Floor, front and back of a robot's computer box, 172 mm long and 250 wide. Datum: deck's top and box centre; x rearward, y right, in mm.

- Deck: M4 at x ±72, y ±107; lead grommets, 25 across, at x 27, y ±92.
- Steel side panels with 10 mm flanges fit between front and back. Lid: underside 115 up, 1 mm bend radius, M3 screws from behind at y 0 and ±90, 106 up.
- Boards, M3, 8 above the deck: computer at x -8 and 72, y ±68; converter at x -71.5 and -34.5, y -91 and -19. Disk bracket: M3 at x -35, y 18 and 78.
- Front, 80 up: USB sockets at y -6 and 34, M3 ears 28 apart.
- Back: computer ports, 118 wide, 10 to 25 up; 60 mm fan on 50 square, 66 up; 16 mm stop button with a lug above it, y 62, 82 up.
- 20 N on the lid; 200 a year.

One sheet folded to a U puts every opening in a single flat blank, so ports, fan and boards line up without fitting. I take 1 mm DC01, laser-cut; the side panels are spot-welded in and the whole is powder coated. With the sides' flanges, 20 N on the lid is no load worth counting.

Front and back end 113.5 mm up, 1.5 mm under the lid, which keeps them out of its bend. The lid's holes take self-clinching nuts, as nobody reaches inside once it is shut. The floor holes take press-in standoffs for the boards and studs for the disk bracket, so boards and bracket are fastened from above.

Holes of 27 mm clear the deck's grommets. The fan blows through nine slots, 4 mm wide at 6 mm pitch, that follow its circle and keep fingers out. The stop button's 16.2 mm hole has a notch for the lug, so that twisting the button to release it can't turn its body. The ports share one window of 122 x 18 mm.

CAD program (CadQuery, mm):

```python
"""Box base. The origin lies on the ground under the robot's drive axle: the deck's top is at z = 118, the box centre at x = 113."""

import math
import cadquery as cq

SIDES = (-1, 1)  # left, right
THIN = 1  # sheet of the box
CLEAR = {3: 3.4, 4: 4.5, 5: 5.5, 6: 6.6}  # clearance holes, ISO 273
CLINCH = {3: (4.2, 6.3, 1.5), 4: (5.4, 7.9, 2), 6: (8.7, 11, 4)}  # self-clinching nuts: hole, body, height
STANDOFF_D = 4.2
DECK = 118
GROMMETS = [(140, side * 92) for side in SIDES]
GROMMET_OD = 25
STOP_Y, STOP_Z = 62, 200
STOP_D = 16
PANEL_PLAY = 0.2
STOP_LUG = (1.5, 9.5)  # holds it against the twist that releases it: width, and reach from the axis
BOX_X, BOX_HALF, BOX_TOP = (27, 199), 125, 233
BOX_MID = sum(BOX_X) / 2
LID_PLAY = 0.5
LID_SCREW_Y = (-90, 0, 90)
LID_SCREW_Z = 224
BOX_SCREWS = [(BOX_MID + a * 72, b * 107) for a in SIDES for b in SIDES]
USB_Y, USB_Z = (-6, 34), 198
USB_SHELL = (12, 4.5)
USB_EARS = 28
FAN_HOLES = 50
FAN_BORE = 57
FAN_Z = 184
GRILLE_W, GRILLE_PITCH, GRILLE_SLOTS = 4, 6, 9
COMPUTER_X = 145
COMPUTER_HOLES = (80, 136)
PORT_WINDOW, PORT_Z = (122, 18), 135
CONVERTER_AT = (60, -55)
CONVERTER_HOLES = (37, 72)
DISK_AT = (66, 48, 158)
DISK_STUD_PITCH = 60
CARD_SCREWS = [(x + a * w / 2, y + b * h / 2) for (x, y), (w, h) in (((COMPUTER_X, 0), COMPUTER_HOLES), (CONVERTER_AT, CONVERTER_HOLES)) for a in SIDES for b in SIDES]
DISK_STUDS = [(DISK_AT[0] + 12, DISK_AT[1] + side * DISK_STUD_PITCH / 2) for side in SIDES]


top = BOX_TOP - THIN - LID_PLAY  # ends under the lid's bend
width = BOX_X[1] - BOX_X[0]
inside = (
    cq.Workplane("XY", origin=(BOX_MID, 0, DECK + THIN))
    .box(width - 2 * THIN, 2 * BOX_HALF, top - DECK, centered=(True, True, False))
    .edges("|Y and <Z")
    .fillet(THIN)
)
base = (
    cq.Workplane("XY", origin=(BOX_MID, 0, DECK))
    .box(width, 2 * BOX_HALF, top - DECK, centered=(True, True, False))
    .edges("|Y and <Z")
    .fillet(2 * THIN)
    .cut(inside)
)

deck_holes = (
    cq.Workplane("XY", origin=(0, 0, DECK))
    .pushPoints(BOX_SCREWS)
    .circle(CLEAR[4] / 2)
    .pushPoints(GROMMETS)
    .circle(GROMMET_OD / 2 + 1)
    .pushPoints(CARD_SCREWS)
    .circle(STANDOFF_D / 2)
    .pushPoints(DISK_STUDS)
    .circle(3 / 2)
    .extrude(THIN)
)
base = base.cut(deck_holes)

# two USB sockets
usb_windows = (
    cq.Workplane("YZ", origin=(BOX_X[0], 0, 0))
    .pushPoints([(y, USB_Z) for y in USB_Y])
    .rect(USB_SHELL[0] + 2.5, USB_SHELL[1] + 2.5)
    .extrude(THIN)
    .edges("|X")
    .fillet(0.5)
)
usb_screws = (
    cq.Workplane("YZ", origin=(BOX_X[0], 0, 0))
    .pushPoints([(y + a * USB_EARS / 2, USB_Z) for y in USB_Y for a in SIDES])
    .circle(CLEAR[3] / 2)
    .extrude(THIN)
)
base = base.cut(usb_windows).cut(usb_screws)

# the stop button, the computer's ports, the fan and the lid's nuts
wall = cq.Plane.named("YZ", origin=(BOX_X[1], 0, 0))
lug_w, lug_h = [size + PANEL_PLAY for size in STOP_LUG]
stop_lug = cq.Workplane(wall).pushPoints([(STOP_Y, STOP_Z + lug_h / 2)]).rect(lug_w, lug_h).extrude(-THIN)
stop = (
    cq.Workplane(wall)
    .pushPoints([(STOP_Y, STOP_Z)])
    .circle((STOP_D + PANEL_PLAY) / 2)
    .extrude(-THIN)
    .union(stop_lug)
)
ports = (
    cq.Workplane(wall)
    .pushPoints([(0, PORT_Z)])
    .rect(*PORT_WINDOW)
    .extrude(-THIN)
    .edges("|X")
    .fillet(2)
)
wall_holes = (
    cq.Workplane(wall)
    .pushPoints([(a * FAN_HOLES / 2, FAN_Z + b * FAN_HOLES / 2) for a in SIDES for b in SIDES])
    .circle(CLEAR[4] / 2)
    .pushPoints([(y, LID_SCREW_Z) for y in LID_SCREW_Y])
    .circle(CLINCH[3][0] / 2)
)
for k in range(GRILLE_SLOTS):
    y = (k - (GRILLE_SLOTS - 1) / 2) * GRILLE_PITCH
    length = round(2 * math.sqrt((FAN_BORE / 2 - 1) ** 2 - y**2))
    wall_holes = wall_holes.pushPoints([(y, FAN_Z)]).slot2D(length, GRILLE_W, 90)
base = base.cut(stop).cut(ports).cut(wall_holes.extrude(-THIN))

result = base
```
